The drone's video antenna screws onto an SMA bulkhead socket (1/4-36, 6.5 mm hole) at the very tail. Your part holds that socket. The antenna should point backward and 15 to 25° above level, and a crash should bend the mount aside, not snap it.

Datum: the line between the two tail posts, at the underside of the roof plate. The posts are knurled, 5 mm thick, at 7 mm either side of the centre line, and run down 28 mm to the floor plate. The part goes on from above before the roof plate is fitted. Circuit boards end 4.5 mm ahead of the posts. Behind them there is free room for 25 mm. The socket's cable leads forward between the posts.

Build rate is 300 a year. Our printer cannot run flexible plastics, and tooling money is short.

The mount has to yield in a crash, which points to TPU; since the printer cannot run it, the part is moulded.

Two closed sleeves, 7.2 mm across and 12 mm long, have 4.7 mm bores that stretch over the 5 mm posts. A small lead-in at the lower end starts them. Stretched, they reach 3.7 mm forward, 0.8 mm short of the boards, and the cable passes through the 6.6 mm between them.

Behind the sleeves a hollow shell with walls about 1.9 mm thick reaches back 18.4 mm. Its rear face leans 21° from upright, so the antenna rises 21° above level. The socket hole is 5.4 mm down that face. It is drilled in a jig after moulding, because a slanted hole would need a slide.

The shell widens downward from 14 to 21.2 mm. The mould parts at that widest line, and the lip below it is soft enough to strip off the core.

The part in FreeCAD (millimetres):

```python
"""Antenna mount. Hangs under the top plate, on two sleeves that grip the tail standoffs. The SMA hole is drilled after moulding."""

import math
import FreeCAD as App
import Part
from FreeCAD import Vector

LEAD_IN = 0.3  # round each sleeve's bore, at its lower end
LEAD_IN_ANGLE = 60
END_X = 74.5
TAIL_POST = (END_X, 7)
STANDOFF_D = 5
SLEEVE_D = 7.2
GRIP_BORE = STANDOFF_D - 0.3
MOUNT_H = 12
MOUNT_TOP_L = 14
MOUNT_TOP_W = 14
MOUNT_W = 2 * TAIL_POST[1] + SLEEVE_D
MOUNT_SLOPE = 21
MOUNT_WALL = 2
MOUNT_KNEE_Z = -11.4
MOUNT_LIP = [(15.5, -17.8), (14, -17.4), (15, -14.8)]
MOUNT_ARCH = [(9, -11.8), (3, -MOUNT_H)]  # from the lip forward to the sleeves
MOUNT_CHAMFER = 0.8
MOUNT_INSIDE_R = 0.8
SMA_D = 6.5  # SMA bulkhead socket, 1/4-36
SMA_DOWN = 5.4
SMA_TILT = App.Rotation(Vector(0, 1, 0), -MOUNT_SLOPE)
SMA_CENTRE = Vector(MOUNT_TOP_L, 0, 0) + SMA_TILT.multVec(Vector(0, 0, -SMA_DOWN))
SMA_INWARD = SMA_TILT.multVec(Vector(-1, 0, 0))


def rounded_rectangle(length, width, radius, z):
    """A wire centred on the Z axis, at height z."""
    x, y = length / 2 - radius, width / 2 - radius
    centres = [(x, y), (-x, y), (-x, -y), (x, -y)]
    edges = []
    for i, (cx, cy) in enumerate(centres):
        edges.append(Part.makeCircle(radius, Vector(cx, cy, z), Vector(0, 0, 1), 90 * i, 90 * (i + 1)))
    sides = [Part.makeLine(a.Vertexes[-1].Point, b.Vertexes[0].Point) for a, b in zip(edges, edges[1:] + edges[:1])]
    return Part.Wire([edge for corner_and_side in zip(edges, sides) for edge in corner_and_side])


drilled = True

knee_x = MOUNT_TOP_L - MOUNT_KNEE_Z * math.tan(math.radians(MOUNT_SLOPE))
foot_z, (throat_x, throat_z) = MOUNT_LIP[0][1], MOUNT_LIP[-1]

# side profile, extruded across the full width
outline = [MOUNT_ARCH[-1], (0, -MOUNT_H), (0, 0), (MOUNT_TOP_L, 0), (knee_x, MOUNT_KNEE_Z), *MOUNT_LIP]
lines = Part.makePolygon([Vector(x, -MOUNT_W / 2, z) for x, z in outline])
arch = Part.Arc(*[Vector(x, -MOUNT_W / 2, z) for x, z in (MOUNT_LIP[-1], *MOUNT_ARCH)]).toShape()
mount = Part.Face(Part.Wire(lines.Edges + [arch])).extrude(Vector(0, MOUNT_W, 0))

# trimmed to the profile seen from the end
half = [(MOUNT_W / 2, foot_z), (MOUNT_W / 2, MOUNT_KNEE_Z), (MOUNT_TOP_W / 2, 0)]
corners = half + [(-y, z) for y, z in half[::-1]]
end_profile = Part.makePolygon([Vector(0, y, z) for y, z in corners + corners[:1]])
mount = mount.common(Part.Face(end_profile).extrude(Vector(knee_x, 0, 0))).removeSplitter()

slope_edges = [e for e in mount.Edges if e.CenterOfMass.x > MOUNT_TOP_L and abs(e.CenterOfMass.z - MOUNT_KNEE_Z / 2) < 1e-4]
mount = mount.makeChamfer(MOUNT_CHAMFER, slope_edges)

# hollow inside
sections = []
for z, reach, width in ((0, MOUNT_TOP_L - MOUNT_WALL, MOUNT_TOP_W), (MOUNT_KNEE_Z, knee_x - MOUNT_WALL, MOUNT_W), (throat_z, throat_x, MOUNT_W)):
    sections.append(rounded_rectangle(2 * reach, width - 2 * MOUNT_WALL, MOUNT_INSIDE_R, z))
mount = mount.cut(Part.makeLoft(sections, True, True)).removeSplitter()

# sleeves and their bores
sleeves = []
bores = []
lead_in_h = LEAD_IN / math.tan(math.radians(LEAD_IN_ANGLE / 2))
for y in (TAIL_POST[1], -TAIL_POST[1]):
    foot = Vector(0, y, -MOUNT_H)
    sleeves.append(Part.makeCylinder(SLEEVE_D / 2, MOUNT_H, foot))
    bores.append(Part.makeCylinder(GRIP_BORE / 2, MOUNT_H, foot))
    bores.append(Part.makeCone(GRIP_BORE / 2 + LEAD_IN, GRIP_BORE / 2, lead_in_h, foot))
mount = mount.fuse(sleeves).removeSplitter()
mount = mount.cut(bores)

if drilled:
    mount = mount.cut(Part.makeCylinder(SMA_D / 2, 2 * MOUNT_WALL, SMA_CENTRE, SMA_INWARD))

result = mount.removeSplitter()
Part.show(result)
```
